On a drilling rig, a sliding beam runs in guides bolted to a flat strip. Design the rib that props this strip from the side.

Take as datum the corner where the upright side plate's outer face meets the strip's underside. The strip is 19 mm thick and reaches 74 mm outward from there. The side plate, also 19 mm thick, goes down at least 160 mm. The guide's bolts stand 44 mm out, and one lies directly over each rib; it ends inside the strip, but its tapped M16 hole goes right through.

When the mast is rolled sideways, its weight gives 51 kNm across guides 428 mm apart. Two guides on each side share this, at about 60 kN each, and two ribs stand under each guide. The force can press or lift. Machines stay outdoors. Yearly need: 480.

Each rib carries 30 kN at 44 mm from the side plate, a moment of 1.3 kNm. Without ribs, that moment would have to pass through the strip's own welds to the plate, which stand only 19 mm apart.

A flat bracket is enough: S355 plate, 12.7 mm thick, laser-cut and welded to strip and side plate. It reaches 130 mm down the plate, which gives the welds a long lever.

A square inner corner would lie just where the strip's outer weld runs, and the rib would not seat on both plates. That corner is therefore cut off by 12 mm each way, which clears a weld of 8 mm. The root is then 118 mm deep and sees 1,320,000 / (12.7 × 118² / 6) = 45 MPa. With the full 130 mm it would be 37 MPa, but 45 MPa is still low.

At the top it reaches 68 mm, which takes it past the bolt and leaves 6 mm of strip for the weld to go round the end. The bolt's hole is wider than the rib, so the welds along the strip stop 5 mm short of it on both sides and keep out of the thread. That leaves about 73 mm of 6 mm weld, which carries the 30 kN at 30,000 / (73 × 4.2) = 98 MPa. The free edge slopes, since the moment falls toward the tip. Blunt ends of 15 mm at the tip and at the foot give the weld something to end on, where a sharp point would burn away.

The part in CadQuery (millimetres):

```python
"""Cradle rib."""

import cadquery as cq

T13 = 12.7

result = (
    cq.Workplane("XZ")
    .polyline([(12, 0), (0, -12), (0, -130), (15, -130), (68, -15), (68, 0)])  # the cut corner clears the strip's weld
    .close()
    .extrude(T13 / 2, both=True)
)
```
